When power fails, a pin springs up beside a robot's motor shaft and must stop it. Your part is what the pin catches.

It sits on the shaft's 14.96 mm seat, clamped between two friction washers 23 mm across, and must be free to slip between them at 0.35 Nm. The faces run dry. The pin's axis is 22.7 mm from the shaft's. Its 4 mm stem always stands beside your part. Its 9 mm collar waits 0.5 mm below the lower face, and rises 2.5 mm to catch.

The shaft may be turning at 3,030 rpm, and the pin needs about 3.3 ms to rise. Once caught, the load turns back and forth on the pin, so both directions count. The less the shaft turns before it is caught, the better. There are three in each arm, 4,500 a year.

A turn takes 19.8 ms at 3,030 rpm, and the pin needs 3.3 ms of free space to rise. More arms catch sooner, but four would leave only about 3.5 ms. Three leave more than 4 ms, so I stop there.

The arms reach a radius of 20 mm. That is 0.7 mm short of the pin's stem, which they must pass freely, and 1.8 mm past the near edge of the collar, which they must hit. The tips are rounded to 2.5 mm, and the arms widen toward the hub alike on both sides, with 3 mm fillets at the root. The round tip meets the round collar at a slant, and the push between them passes 13.3 mm from the shaft's axis. Slipping at 0.35 Nm therefore puts about 26 N on a tip, which is still little, so it is the blow that matters and not the steady load.

I laser cut it from hardened 301 strip, 1.5 mm thick. It needs no heat treatment that could warp the friction faces. The 15.2 mm bore turns freely on the shaft, and the 24 mm hub covers the washers.

The part in FreeCAD (millimetres):

```python
"""Small brake star."""

import FreeCAD as App
import Part
from FreeCAD import Vector
from math import cos, hypot, radians, sin, tan

STAR = 1.5
STAR_ARMS, ARM_TIP, ARM_TAPER = 3, 2.5, 14
PIN_ANGLE = 120

star_r, washer_r, brake_seat = 20, 11.5, 15

tip, hub = star_r - ARM_TIP, washer_r + 0.5
u, v = ARM_TIP * sin(radians(ARM_TAPER)), ARM_TIP * cos(radians(ARM_TAPER))
root = v + (tip + u - hub / 2) * tan(radians(ARM_TAPER))

# One arm along +X, with its sides tangent to the round tip
a, b = Vector(hub / 2, -root, 0), Vector(tip + u, -v, 0)
c, d = Vector(tip + u, v, 0), Vector(hub / 2, root, 0)
outline = Part.Wire([
    Part.LineSegment(a, b).toShape(),
    Part.Arc(b, Vector(star_r, 0, 0), c).toShape(),
    Part.LineSegment(c, d).toShape(),
    Part.LineSegment(d, a).toShape(),
])
arm = Part.Face(outline).extrude(Vector(0, 0, STAR))
arms = [arm.rotated(Vector(0, 0, 0), Vector(0, 0, 1), 360 / STAR_ARMS * k) for k in range(STAR_ARMS)]

star = Part.makeCylinder(hub, STAR).multiFuse(arms).removeSplitter()

# Upright edges where the arms meet the hub
corners = [e for e in star.Edges
           if abs(e.CenterOfMass.z - STAR / 2) < 0.01
           and abs(hypot(e.CenterOfMass.x, e.CenterOfMass.y) - hub) < 0.01]
star = star.makeFillet(3, corners)
star = star.cut(Part.makeCylinder(brake_seat / 2 + 0.1, STAR))

result = star.rotated(Vector(0, 0, 0), Vector(0, 0, 1), PIN_ANGLE + 180 / STAR_ARMS)
Part.show(result)
```
